This piece links a slider in a door's handle to the strike at the door's end, and its tip is the pin that the door latches and hinges on.

Datum: the door's mid-height and centre line. The slider has a boss with a 2.9 mm screw, 31 mm from mid-height and 73 mm from the centre line. The bearings are 87 mm from the centre line, with a 5.3 mm bore, at 575 mm and at the door's end; the last one's outer face is at 1,005.7 mm. The tip must stand 10 mm beyond that face and slide back 11 mm. The strike's slot is 7 × 5.6 mm, with a 25 degree ramp in front that pushes the tip back when the door is slammed.

An open door loads the tip with up to 90 N sideways, 3.5 mm outside the bearing. The same piece should fit upper, lower, left and right. 12,000 a year, indoors.

It is a long, thin piece with one offset, so bent wire is the cheap way: 5 mm cold-heading steel, which can be flattened without cracking, zinc plated. With 90 N at 3.5 mm the pin sees 315 / 12.3 = 26 MPa.

The offset from 73 to 87 mm is a crank of 14 mm, starting 80 mm from mid-height, at 20 degrees with 15 mm bends. That keeps it well short of the first bearing.

The handle end is flattened for 16 mm to 9.8 × 2 mm, which keeps the wire's cross-section. It has a 3.3 mm hole for the screw. The flat is centred on the wire, so the rod can be turned over, and one part serves all four corners of the door.

The other end stops at 1,015.7 mm, 10 mm past the bearing. Its 1.5 mm chamfer helps it up the ramp.

CAD program (CadQuery, mm):

```python
"""Latch rod. Cranked latch rod along z, from its flat eye to the pin that stands in the strike.

The origin is at the door's mid-height, 73 mm from its centre line; +x points away from that line.
"""

from math import cos, radians, sin, tan
import cadquery as cq

DOOR_H = 2005.4
PIN_X = 87
COLLAR_H = 3
HANDLE_X = 73
SCREW_HOLE = 3.3
EYE_Y = 31
ROD_D, ROD_CHAMFER, ROD_THROW = 5, 1.5, 10  # the upper pin stands 8 in its strike, as the door has 2 of end play
FLAT_L, FLAT_W, FLAT_T, EYE_END = 16, 1.96 * ROD_D, 0.4 * ROD_D, 6
CRANK_AT, CRANK_ANGLE, CRANK_R = 80, 20, 15
CRANK = PIN_X - HANDLE_X
ROD_START, ROD_TIP = EYE_Y - EYE_END, DOOR_H / 2 + COLLAR_H + ROD_THROW

flat_end = ROD_START + FLAT_L
round_from = flat_end + 1.2 * ROD_D

angle = radians(CRANK_ANGLE)
crank_end = CRANK_AT + CRANK / tan(angle)
bend = CRANK_R * tan(angle / 2)  # from each corner of the crank to the ends of its arc
bend_x, bend_z = bend * sin(angle), bend * cos(angle)

path = (
    cq.Workplane("XZ")
    .moveTo(0, round_from)
    .lineTo(0, CRANK_AT - bend)
    .tangentArcPoint((bend_x, CRANK_AT + bend_z), relative=False)
    .lineTo(CRANK - bend_x, crank_end - bend_z)
    .tangentArcPoint((CRANK, crank_end + bend), relative=False)
    .lineTo(CRANK, ROD_TIP)
)
rod = (
    cq.Workplane("XY", origin=(0, 0, round_from))
    .circle(ROD_D / 2)
    .sweep(path)
    .edges(">Z")
    .chamfer(ROD_CHAMFER)
)

neck = (
    cq.Workplane("XY", origin=(0, 0, flat_end))
    .rect(FLAT_W, FLAT_T)
    .workplane(offset=round_from - flat_end)
    .circle(ROD_D / 2)
    .loft()
)
flat = cq.Workplane("XY", origin=(0, 0, ROD_START)).rect(FLAT_W, FLAT_T).extrude(FLAT_L)
screw_hole = (
    cq.Workplane("XZ", origin=(0, 0, EYE_Y))
    .circle(SCREW_HOLE / 2)
    .extrude(FLAT_T, both=True)
)

result = rod.union(neck).union(flat).cut(screw_hole)
```
